Two uprights of a printer's mast are kept apart by a short brace between steel end plates, whose inner faces are 118 mm apart. Each plate is held by one M6 bolt; from that bolt's axis, taken as datum, the plate's two M4 countersunk holes lie 12 mm to the right and 15 mm above and below, the uprights' outer face is 20 mm to the right, and a block on the lift passes with its nearest face 22 mm to the left. A finger must find 25 mm between block and brace, which carries about 100 N along its length when someone pushes the mast; 200 are made a year.

The space decides the section. With the block's face 22 mm to the left, a 25 mm finger gap lets the brace begin 3 mm right of the bolt's axis, and it must end at 20 mm. That leaves 17 mm, so a full 40 × 40 mm profile cannot go in.

A flat 40 × 16 mm slotted profile fits. It lies from 4 to 20 mm, flush with the uprights' outer face, and leaves 26 mm for the finger. Its 40 mm stands upright and gives the end plates a broad seat.

The section has two 3.3 mm cores, 30 mm apart, on the plates' screw positions. They are tapped M4, 12 mm deep, at each end, so no hole has to be drilled. At 100 N the stress is negligible. The piece is sawn from 6063 to 118 mm; length and squareness matter most, because they set the uprights' spacing.

The model, in CadQuery:

```python
"""The brace, a rung of the mast. The bolts' axis is the z axis, and z = 0 is one end plate's inner face; x points up, y to the right."""

import cadquery as cq

TAP_DRILL = {3: 2.5, 4: 3.3, 5: 4.2, 6: 5, 8: 6.8, 12: 10.2}
MODULE = 40
PROFILE_R = 4
PROFILE_WALL = 1.8
SLOT, LIP, LIP_RETURN = 8.2, 4.5, 13
SLOT_W, SLOT_SHOULDER, SLOT_FLOOR, SLOT_DEEP = 20.4, 8.5, 10.6, 13.4
FLAT_T, FLAT_THREAD = 16, 12
FLAT_CORES = [(x, (MODULE - FLAT_T) / 2) for x in (-15, 15)]
END_T = 6
FRONT_Y = -30
REAR_Y = 160
REAR_FACE = REAR_Y - MODULE
UPRIGHT_BACK = FRONT_Y + MODULE / 2
RUNG_L = REAR_FACE - UPRIGHT_BACK - 2 * END_T


def slot_outline():
    """The corners of a T-slot in the outer face, at y = 20."""
    face = MODULE / 2
    half = [(SLOT / 2, face), (SLOT / 2, face - LIP), (LIP_RETURN / 2, face - LIP), (LIP_RETURN / 2, face - PROFILE_WALL),
            (SLOT_W / 2, face - PROFILE_WALL), (SLOT_W / 2, face - SLOT_SHOULDER), (SLOT_FLOOR / 2, face - SLOT_DEEP)]
    return [*half[::-1], *((-x, y) for x, y in half)]


def flat_section():
    """40 x 16, from y = 4 to 20, with one slot in the outer face."""
    outline = slot_outline()
    return (
        cq.Sketch()
        .push([(0, (MODULE - FLAT_T) / 2)])
        .rect(MODULE, FLAT_T)
        .reset()
        .vertices()
        .fillet(PROFILE_R)
        .reset()
        .polygon([*outline, outline[0]], mode="s")
        .push(FLAT_CORES)
        .circle(TAP_DRILL[4] / 2, mode="s")
        .reset()
    )


length = RUNG_L

bar = cq.Workplane("XY").placeSketch(flat_section()).extrude(length)
for z in (0, length - FLAT_THREAD):
    bar = bar.cut(
        cq.Workplane("XY", origin=(0, 0, z))
        .pushPoints(FLAT_CORES)
        .circle(4 / 2)
        .extrude(FLAT_THREAD)
    )

result = bar
```
